Round the foot of a robot's floating dome runs a soft edge that touches people and furniture first. The dome's lower edge is 504 mm across, 3 mm thick, 33 mm above the floor, and leans in 3 degrees; the edge piece must hold two half-round switch strips, 7 mm high, against the dome's outer face, each over 176 degrees, and let a light touch through to them. Inside it, a fixed steel plate 476 mm across lies between 30 and 35 mm above the floor and should stop the dome after 8 mm, with up to 130 N; 50 a year, at most 600 mm across, wiped with disinfectant.

A strip of extruded rubber would need a joint that disinfectant could creep into, so I mould a closed ring. EPDM stands cleaning agents and stays soft, and a simple compression mould suits 50 a year.

The section is a round bead 13 mm high that stands 8 mm proud of the dome, 520 mm across in all. A 7 mm channel in it opens toward the dome: the strips are laid in before the ring goes on, and 3 mm of rubber covers them outside.

A 3 mm floor runs under the dome's edge to a small inner lip, 2.5 mm thick and 2.5 high. Between lip and bead the groove is 3.45 mm wide, for the 3 mm wall and glue.

The lip's inner face lies at a radius of 246.1 mm, 8.1 from the plate, so rubber meets steel at the end of the travel.

The part in CadQuery (millimetres):

```python
"""Rim."""

from math import cos, radians, sin
import cadquery as cq

RIM_D, RIM_Z, RIM_H, RIM_WALL = 520, 30, 13, 2.5
FOOT_R, FOOT_Z, LEAN = 252, 33, 3
WALL = 3


def polar(centre, radius, angle):
    return centre[0] + radius * cos(radians(angle)), centre[1] + radius * sin(radians(angle))


RIM_CENTRE = (RIM_D / 2 - RIM_H / 2, RIM_Z + RIM_H / 2)


def rim_section():
    """A round bead with a channel that opens toward the dome, and a floor that goes under the dome's edge to an inner lip."""
    inner = FOOT_R - WALL - 0.4
    floor = [
        (inner - RIM_WALL, RIM_Z),
        (RIM_CENTRE[0], RIM_Z),
        (RIM_CENTRE[0], FOOT_Z),
        (inner, FOOT_Z),
        (inner, RIM_Z + 5.5),
        (inner - RIM_WALL, RIM_Z + 5.5),
        (inner - RIM_WALL, RIM_Z),
    ]
    lip = polar((FOOT_R + 0.05, FOOT_Z), RIM_H, 90 + LEAN)
    dome = [
        (inner, FOOT_Z),
        (FOOT_R + 0.05, FOOT_Z),
        lip,
        (inner - 5, lip[1]),
        (inner - 5, RIM_Z + 5.5),
        (inner, RIM_Z + 5.5),
        (inner, FOOT_Z),
    ]
    return (
        cq.Sketch()
        .push([RIM_CENTRE])
        .circle(RIM_H / 2)
        .reset()
        .polygon(floor)
        .clean()
        .polygon(dome, mode="s")
        .push([RIM_CENTRE])
        .circle(RIM_H / 2 - RIM_WALL - 0.5, mode="s")
        .reset()
        .clean()
    )


rim = cq.Workplane("XZ").placeSketch(rim_section()).revolve(360, (0, 0, 0), (0, 1, 0))

result = rim
```
